The robot needs a bumper bar across its nose. It backs a rubber safety edge that stops the machine on touch.

Datum is the middle of the bar, 223 mm above the floor. The safety edge is 500 mm long and 25 mm high, and sticks to the bar's front face with its own adhesive rail. Two steel stays, 20 mm square, meet the top face, 15 mm above the datum, at ±100 mm and lean back at 50 degrees to the horizontal; they are made one with the bar and powder coated with it. Any open end is closed by a standard plastic plug, reaching 14 mm in.

Worst case, the robot pushes with its full 760 N against a post at one end of the bar. It lives outdoors in spray. 30 a year.

The edge needs a straight face 500 mm long to stick to, and the stays need something to weld to. Square tube gives both without machining: S235, 30 x 30 x 2 mm, sawn to 500 mm. It also takes the stock end plugs.

The end overhangs the stay by 250 − 100 − 10 = 140 mm. A push of 760 N there makes 106 Nm; on a section modulus of about 1,870 mm³ that is 57 MPa, so a 2 mm wall is enough.

Water would collect in a plugged tube. Two 7 mm holes, at 212 mm each side of the middle, go through top and bottom walls and let it out. They lie clear of the plugs, which reach in to 236 mm, and outboard of the stays, where the bending is small.

CAD program (FreeCAD, mm):

```python
"""Front bar."""

import FreeCAD as App
import Part
from FreeCAD import Vector

SIDES = (1, -1)  # left, right
X = Vector(1, 0, 0)
Z = Vector(0, 0, 1)
THIN_WALL = 2
BAR_L = 500
BAR = 30
BAR_DRAIN = (212, 7)


def holes(piece, places, d, depth):
    """Holes down into the work at the places."""
    drills = [Part.makeCylinder(d / 2, depth + 0.5, place + Z * 0.5, -Z) for place in places]
    return piece.cut(drills)


def rounded_bar(w, h, radius, length):
    """A bar along x, about its middle, with its long edges rounded."""
    bar = Part.makeBox(length, w, h, Vector(-length / 2, -w / 2, -h / 2))
    long_edges = [e for e in bar.Edges if abs(e.tangentAt(e.FirstParameter).dot(X)) > 0.99]
    return bar.makeFillet(radius, long_edges)


def box_tube(w, h, wall, length):
    """A length of rectangular tube along x, about its middle."""
    outside = rounded_bar(w, h, wall + 1, length)
    inside = rounded_bar(w - 2 * wall, h - 2 * wall, 1, length)
    return outside.cut(inside)


part = box_tube(BAR, BAR, THIN_WALL, BAR_L)
part = holes(part, [Vector(s * BAR_DRAIN[0], 0, BAR / 2) for s in SIDES], BAR_DRAIN[1], BAR + 1)

result = part
Part.show(result)
```
